Please design the upright fitting that joins a pump's KF16 outlet to its backing hose and carries the pressure gauge.

Heights are from its lower face. Below is a KF16 flange: rim 30 mm across and 3 mm thick, back at 15°, with a centring recess 17.2 mm by 2.5 mm. The flange clamp has a 22 mm bore and reaches 5.5 mm up. The hose fits a 19.05 mm tube and comes from above; rigid parts may rise to 108 mm.

The gauge screws in from the right by a 1/8 NPT thread, sealed with vacuum epoxy. The end of its thread comes to 7.8 mm from the fitting's axis, and a 12.7 mm stem begins at 20 mm. Its upright body rises 43 mm above the thread's axis, so the hose and its clip should start above that.

The hose can pull sideways with 50 N at its end. There is vacuum inside, with traces of oil vapour. The whole pump hangs from one joint, so keep this light. 1,500 a year.

To keep it light I turn it from 6061: about 56 g, where stainless would weigh nearly three times as much. The tube is 19.05 mm outside and 15 mm inside, 100 mm long.

The gauge needs more thread than a 2 mm wall can give. A boss 30 mm across, from 10.5 to 30.5 mm, provides 6.2 mm of taper thread from a 12 mm spot face to the bore. Its foot stays 5 mm above the clamp. The 15 mm bore just misses the end of the gauge's thread.

With the port at 20.5 mm the gauge's top is at about 63 mm. The hose stops on a 25 mm collar, whose top is at 73.7 mm, so its clip is clear of the gauge. Above the collar 26 mm of tube is left to grip, with a chamfered end.

The pull bends the tube most just above the flange: 50 × 95.5 / 418 = 11 MPa, which is small for 6061-T6.

The part in build123d (millimetres):

```python
"""Hose adapter."""

from math import radians, tan
from build123d import *

KF_RIM = 3
KF_SLOPE = tan(radians(15))
KF16_D = 30
KF16_RECESS = 17.2
KF16_DEEP = 2.5
ADAPTER_H = 100
HOSE_D, HOSE_BORE = 19.05, 15
BOSS_D, BOSS_Z, BOSS_H = 30, 10.5, 20
STOP_D, STOP_Z, STOP_H = 25, 71, 2.7
PORT_Z = BOSS_Z + BOSS_H / 2
NPT_D = 10.2
NPT_TAPER = 1 / 16
PORT_FACE_D, PORT_FACE_X = 12, 13.7  # spot face under the sealant
UP = (Align.CENTER, Align.CENTER, Align.MIN)
DOWN = (Align.CENTER, Align.CENTER, Align.MAX)


def kf_back(rim_d, d):
    """Thickness of a clamp flange at the diameter d."""
    return KF_RIM + (rim_d - d) / 2 * KF_SLOPE


def npt(x):
    """Major diameter of the gauge's thread at x from the adapter's axis."""
    return NPT_D - (PORT_FACE_X - x) * NPT_TAPER


def section(outside, inside=()):
    """Half section from two (radius, height) contours that both run upward."""
    with BuildSketch(Plane.XZ) as half:
        Polygon(*outside, *reversed(inside), align=None)
    return half.sketch


def radial(r, z, angles):
    """Places on a round wall, facing outward."""
    return [Rot(0, 0, a) * Pos(r, 0, z) * Rot(0, 90, 0) for a in angles]


ADAPTER_FOOT = [(KF16_D / 2, 0), (KF16_D / 2, KF_RIM), (HOSE_D / 2, kf_back(KF16_D, HOSE_D)), (HOSE_D / 2, BOSS_Z),
                (BOSS_D / 2 - 0.5, BOSS_Z), (BOSS_D / 2, BOSS_Z + 0.5)]
ADAPTER_WAIST = [(BOSS_D / 2, BOSS_Z + BOSS_H - 0.5), (BOSS_D / 2 - 0.5, BOSS_Z + BOSS_H), (HOSE_D / 2, BOSS_Z + BOSS_H),
                 (HOSE_D / 2, STOP_Z), (STOP_D / 2, STOP_Z)]
ADAPTER_END = [(STOP_D / 2, STOP_Z + STOP_H), (HOSE_D / 2, STOP_Z + STOP_H), (HOSE_D / 2, ADAPTER_H - 1.3), (HOSE_D / 2 - 0.8, ADAPTER_H)]

with BuildPart() as adapter:  # KF16 flange at its foot
    revolve(section(ADAPTER_FOOT + ADAPTER_WAIST + ADAPTER_END, [(HOSE_BORE / 2, 0), (HOSE_BORE / 2, ADAPTER_H)]), Axis.Z)
    Cylinder(KF16_RECESS / 2, KF16_DEEP, align=UP, mode=Mode.SUBTRACT)
    with Locations(radial(PORT_FACE_X, PORT_Z, [0])):
        Cone(npt(0) / 2, NPT_D / 2, PORT_FACE_X, align=DOWN, mode=Mode.SUBTRACT)  # 1/8 NPT
        Cylinder(PORT_FACE_D / 2, BOSS_D, align=UP, mode=Mode.SUBTRACT)

result = adapter.part
```
